Closing the underside of a mains-powered laboratory pump, this floor also carries its transformer and main board. All positions are from the left front corner of the 240 × 170 mm case. It lies in a rebate of 236 × 166 mm with 3.2 mm corners, 2 mm in from the case's sides, on M3 screws 8 mm in from the sides at each corner. A 0.42 kg transformer is held down by an M5 bolt at (39, 84). The board stands on four pressed-in M3 standoffs at x 80 and 176, y 32 and 88, which need 4.2 mm holes, and a pressed-in M4 earth stud sits at (24, 151). Up to 25 W of heat must leave, mostly from the board and from a motor above (154, 131). Liquid may drip at (194.5, 81) and (194.5, 155). The pump stands on 8 mm feet; 1,000 plates a year.

The plate must hold a heavy transformer, take pressed-in studs and carry the earth connection, so it is steel: DC01, 1.52 mm thick, laser cut flat and zinc plated. It has no bends.

It measures 235.4 × 165.4 mm, which leaves 0.3 mm all round in the rebate. The M3 holes are 3.4 mm and the transformer's is 5.5 mm, so the plate finds its place without force. The standoffs' 4.2 mm holes and the earth stud's 4 mm hole are sized for pressing.

Two fields of nine slots, each 24 × 3 mm at 7 mm pitch, lie under the board and the motor. Together they open about 1,260 mm² to the air gap that the feet leave. At 3 mm wide the slots keep fingers out.

Two 3 mm holes sit exactly below the drip points, so liquid can leave there before it spreads across the floor.

The model, in CadQuery:

```python
"""Bottom plate."""

import math
import cadquery as cq

CLEAR = {2.5: 2.9, 3: 3.4, 4: 4.5, 5: 5.5}
CASE_W, CASE_D = 240, 170
BOSS_IN = 8
PLATE_T, PLATE_GAP, REBATE_IN, REBATE_R = 1.52, 0.3, 2, 3.2
PLATE_SCREWS = [(x, y) for x in (BOSS_IN, CASE_W - BOSS_IN) for y in (BOSS_IN, CASE_D - BOSS_IN)]
VENT_L, VENT_W, VENT_PITCH, VENT_COUNT, DRAIN_D = 24, 3, 7, 9, 3
SCREW_Y = 118
HOLDER_X = 180
POST_X = 14.5
POST_Y = 37
POSTS = [(HOLDER_X + POST_X, SCREW_Y + s * POST_Y) for s in (-1, 1)]
MOTOR_X = 174
MOTOR_L = 40
CENTRES = 43.2
BELT_LEAN = 18
MOTOR_Y = SCREW_Y + CENTRES * math.sin(math.radians(BELT_LEAN))
STANDOFF_D = 4.2
TOROID = (39, 84)
MAIN_BOARD = (132, 60)
MAIN_LEFT = -56
MAIN_RIGHT = 48
MAIN_D = 64
MAIN_HOLES = [(x, s * (MAIN_D / 2 - 4)) for x in (MAIN_LEFT + 4, MAIN_RIGHT - 4) for s in (-1, 1)]
VENTS = [MAIN_BOARD, (MOTOR_X - MOTOR_L / 2, MOTOR_Y)]
EARTH_STUD = (24, 151)

inset = REBATE_IN + PLATE_GAP
plate = (
    cq.Workplane("XY")
    .center(CASE_W / 2, CASE_D / 2)
    .rect(CASE_W - 2 * inset, CASE_D - 2 * inset)
    .extrude(PLATE_T)
    .edges("|Z")
    .fillet(REBATE_R)
    .faces(">Z")
    .workplane(origin=(0, 0, PLATE_T))
    .pushPoints(PLATE_SCREWS)
    .hole(CLEAR[3])
    .pushPoints([(MAIN_BOARD[0] + x, MAIN_BOARD[1] + y) for x, y in MAIN_HOLES])
    .hole(STANDOFF_D)
    .pushPoints([TOROID])
    .hole(CLEAR[5])
    .pushPoints([EARTH_STUD])
    .hole(4)
    .pushPoints(POSTS)  # liquid that drips from above drains here
    .hole(DRAIN_D)
    .pushPoints(
        [(x + (i - (VENT_COUNT - 1) / 2) * VENT_PITCH, y) for x, y in VENTS for i in range(VENT_COUNT)]
    )
    .slot2D(VENT_L, VENT_W, 90)
    .cutThruAll()
)

result = plate
```
